This plate closes the bottom of an oil diffusion pump's boiler and heats the oil. Heights are from the boiler floor, which is level with the drain.
- Heater: flat, 2,200 W, 178 mm across, pressed against the underside by a central M8 stud with about 2.4 kN. A 6.35 mm cooling tube lies round it on a 187 mm circle.
- Boiler wall: 193 mm bore, 197 mm outside, ends at −5 mm and is sealed from inside.
- Jet base: a 1 mm shell, 189.4 mm outside, stands at −4 mm.
- Splash baffle: 165.6 mm bore, stands at 0 and is centred by this plate. Oil must pass under it.
- Vapour tube: 48.4 to 50.8 mm in diameter, ends at +1.5 mm.
- Tie rod: M6, on the axis, ends at 0 and pulls 280 N.
- Silicone oil and vacuum above, 1 bar below.
- 400 a year.

The heater sends 2,200 W through a 178 mm circle, or 88 kW/m². Five ring fins, 5 mm thick and 9 mm high, roughly double the wetted face. The plate is turned from 304 bar and its channels are milled.

Each of the four inner fins has three gaps, staggered by 60° from the next fin's, so oil takes a long way inward. Three radial slots, 3 mm below the floor, bring it under the splash baffle. The outer fin, 164 mm across and chamfered, centres that baffle. The vapour tube ends in a 10 mm channel.

A free disc would bow 17e-6 × 88,000/18 × 0.089²/2 = 0.33 mm toward the heater. The wall restrains it somewhat, so the seat is turned 0.25 mm hollow and comes near flat when hot.

The rod's thread starts on top of a central boss. Drilled 13.5 mm deep from the floor, it would pierce the 13 mm plate. A gutter 4 mm deep gives access for the wall's weld and seats the jet base.

The part in build123d (millimetres):

```python
"""Boiler plate, drawn upside down: the boiler floor is at Z = 0 and +Z points down, toward the heater.
FLOOR_Z is the floor's place in the whole pump, and cancels out here."""

from build123d import *

PLAY = 0.1  # on the radius, between this plate and the boiler wall's bore
BODY_R = 98.5
WALL = 2
BORE_R = BODY_R - WALL
FLOOR_Z, PLATE_T, REBATE, GUTTER_R, GUTTER_DEPTH = 472, 13, 1, 92, 4
FIN_H, FIN_T, FIN_LEAD, CHANNEL_W = 9, 5, 3, 10
CHANNEL_RADII = [12 + (CHANNEL_W + FIN_T) * k for k in range(5)]
FIN_R = CHANNEL_RADII[-1] + CHANNEL_W / 2 + FIN_T
RETURN_SLOTS, RETURN_DEPTH, RETURN_AZ, RETURN_R, RETURN_RUN = 3, 3, 30, 82, 20  # they lead the oil under the splash baffle
FIN_GAPS = [(r + (CHANNEL_W + FIN_T) / 2, RETURN_AZ + k % 2 * 180 / RETURN_SLOTS) for k, r in enumerate(CHANNEL_RADII[:-1])]
GUTTER_Z = FLOOR_Z + GUTTER_DEPTH
RIM_Z = GUTTER_Z + REBATE
PLATE = [(FIN_R - FIN_LEAD, -FIN_H), (FIN_R, FIN_LEAD - FIN_H), (FIN_R, 0), (GUTTER_R - GUTTER_DEPTH, 0), (GUTTER_R, GUTTER_DEPTH),
         (BORE_R - PLAY, GUTTER_DEPTH), (BORE_R - PLAY, RIM_Z - FLOOR_Z), (BODY_R, RIM_Z - FLOOR_Z)]
SEAT_HOLLOW = 0.25  # the heat that flows through the plate bows it by as much, onto the heater
ROD_D = 6
TAP_DEPTH = 11
DRILL_DEPTH = 13.5
ROD_LEAD = 1
HEATER_D = 178

seat, hollow = (HEATER_D / 2, PLATE_T), (0, PLATE_T - SEAT_HOLLOW)
with BuildPart() as p:
    with BuildSketch(Plane.XZ):
        with BuildLine():
            Polyline(hollow, (0, -FIN_H), *PLATE, (BODY_R, PLATE_T), seat)
            TangentArc(hollow, seat, tangent=(1, 0))
        make_face()
    revolve()
    with BuildSketch():
        for r in reversed(CHANNEL_RADII):
            Circle(r + CHANNEL_W / 2)
            Circle(r - CHANNEL_W / 2, mode=Mode.SUBTRACT)
        for r, azimuth in FIN_GAPS:
            with PolarLocations(r, RETURN_SLOTS, azimuth):
                Rectangle(CHANNEL_W + FIN_T, CHANNEL_W)
    extrude(amount=-FIN_H, mode=Mode.SUBTRACT)
    with BuildSketch(Plane.XY.offset(RETURN_DEPTH)):
        with PolarLocations(RETURN_R, RETURN_SLOTS, RETURN_AZ):
            SlotCenterToCenter(RETURN_RUN, CHANNEL_W)
    extrude(amount=-FIN_H - RETURN_DEPTH, mode=Mode.SUBTRACT)
    with Locations(Plane.YX.offset(FIN_H)):
        CounterSinkHole(ROD_D / 2, ROD_D / 2 + ROD_LEAD, TAP_DEPTH, 90)
        Hole(5 / 2, DRILL_DEPTH)

result = p.part
```
